An upright wall of a robot's hub; two of them form the fork that holds one of six bracing legs.

- Datum: x outward from the hub's axis along the leg, z up from the hub floor's top.
- The leg is 140 mm wide; the fork's walls stand 146 mm apart, and shims fill the rest. It hangs on two 30 mm pins at x 470, z 234 and z 120. The pins must not turn; each has a screw hole in its head, 22.5 mm from its centre.
- Floor below, reaching to x 585. Roof underside at z 285, reaching to x 605.
- The next leg's fork stands 60° away.
- Under the floor, a slewing ring on a 356 mm bolt circle brings in 18 kN·m of overturning.
- Worst leg load: 14 kN across the foot, 1,280 mm beyond the pins, together with a thrust of 25.5 kN along the leg, which the lower pin takes.
- Indoors in lime dust; welded structure.
- 36 a year.

The foot's load becomes a couple at the pins: 14 × 1,280/114 = 157 kN. The thrust brings the lower pin to 182 kN, or 91 kN in each of the two walls. On a 30 mm pin, 10 mm of plate sees 91,000/300 = 303 MPa of bearing. S355 takes that; 6 mm would see 506 and would not.

I laser the wall from flat plate, with the pin holes in it, and ream these after welding. At least 25 mm of steel stays between each pin hole and the plate's edges.

The inner end runs in to x 144. There the outer faces of neighbouring forks meet, 166 mm from the axis and just inside the ring's bolts. Welded together, they take the ring's moment directly instead of bending the floor.

A window of 150 × 185 mm with 40 mm corners saves 2 kg a wall. Two M6 threads between the pins take the screws that stop them turning. The outer edge steps back to x 505 between floor and roof.

The part in build123d (millimetres):

```python
"""Hub cheek, drawn flat: x runs out along the leg and y up, with the floor's top at y = -210."""

import math
from build123d import *

KEEPER, KEEPER_OUT = 6, 7.5  # the screw, and how far it stands from the shank
LEGS = 6
HUB_FLOOR_Z = -225
HUB_FLOOR_T = 15
HUB_ARM_END = 585
HUB_ROOF_Z = 75
HUB_EAVE = 605
HUB_CHEEK_T, HUB_CHEEK_IN, HUB_CHEEK_NOSE, HUB_CHEEK_STEP = 10, 73, 505, -25
HUB_CHEEK_ROOT = (HUB_CHEEK_IN + HUB_CHEEK_T) / math.tan(math.pi / LEGS)  # the cheeks of neighbouring legs meet over the slew ring, and are welded together through the round hole in the middle of the hub's roof
HUB_WINDOW, HUB_GUSSET = ((250, 400), (-160, 25)), (8, 58)
LEG_PIN_X = 470
LEG_PIN_D = 30
LEG_AXIS = -90
BEAM_Z = 24
LEG_PINS = [(LEG_PIN_X, BEAM_Z), (LEG_PIN_X, LEG_AXIS)]  # in legs and hub alike they are reamed after welding, from one jig


def closed(arcs):
    """A face inside a chain of corners, each (entry, middle, exit), with straight lines between them."""
    edges = []
    for (a, m, b), (c, _, _) in zip(arcs, arcs[1:] + arcs[:1]):
        if (b - a).length > 1e-6:
            edges.append(Edge.make_three_point_arc(a, m, b))
        if (c - b).length > 1e-6:
            edges.append(Edge.make_line(b, c))
    face = Face(Wire(edges))
    return face if face.normal_at().Z > 0 else -face


def rounded(corners, radius=0):
    """A polygon through (x, y) or (x, y, fillet)."""
    points, arcs = [Vector(c[0], c[1]) for c in corners], []
    for k, p in enumerate(points):
        r = corners[k][2] if len(corners[k]) > 2 else radius
        u, v = (points[k - 1] - p).normalized(), (points[(k + 1) % len(points)] - p).normalized()
        half = math.acos(u.dot(v)) / 2
        arcs.append((p + u * (r / math.tan(half)), p + (u + v).normalized() * (r / math.sin(half) - r), p + v * (r / math.tan(half))))
    return closed(arcs)


def holes(points, diameter):
    """Round holes in the sketch that is being drawn."""
    with Locations(*[tuple(p[:2]) for p in points]):
        Circle(diameter / 2, mode=Mode.SUBTRACT)


def plate(outline, thickness, *drilled, windows=()):
    """A flat piece on z = 0: its outline, then (points, diameter) for each size of hole."""
    with BuildPart() as part:
        with BuildSketch():
            add(outline)
            for window in windows:
                add(window, mode=Mode.SUBTRACT)
            for points, diameter in drilled:
                holes(points, diameter)
        extrude(amount=thickness)
    return part.part


def oblong(xs, ys, radius=0):
    return rounded([(xs[0], ys[0]), (xs[1], ys[0]), (xs[1], ys[1]), (xs[0], ys[1])], radius)


def keepers(heart, *pins):
    """The tapped holes for the screws that keep pins, each (place, diameter); they lie toward the plate's heart."""
    return [tuple(Vector(*at) + (Vector(*heart) - Vector(*at)).normalized() * (d / 2 + KEEPER_OUT)) for at, d in pins], KEEPER


low = HUB_FLOOR_Z + HUB_FLOOR_T
outline = rounded([(HUB_CHEEK_ROOT, low), (HUB_ARM_END - 10, low), (HUB_ARM_END - 10, LEG_AXIS - 30, 30), (HUB_CHEEK_NOSE, HUB_CHEEK_STEP, 30),
                   (HUB_CHEEK_NOSE, HUB_GUSSET[0], 20), (HUB_EAVE - 10, HUB_GUSSET[1], 10), (HUB_EAVE - 10, HUB_ROOF_Z), (HUB_CHEEK_ROOT, HUB_ROOF_Z)])

result = plate(outline, HUB_CHEEK_T, (LEG_PINS, LEG_PIN_D), keepers((LEG_PIN_X, HUB_CHEEK_STEP), *((at, LEG_PIN_D) for at in LEG_PINS)), windows=[oblong(*HUB_WINDOW, 40)])
```
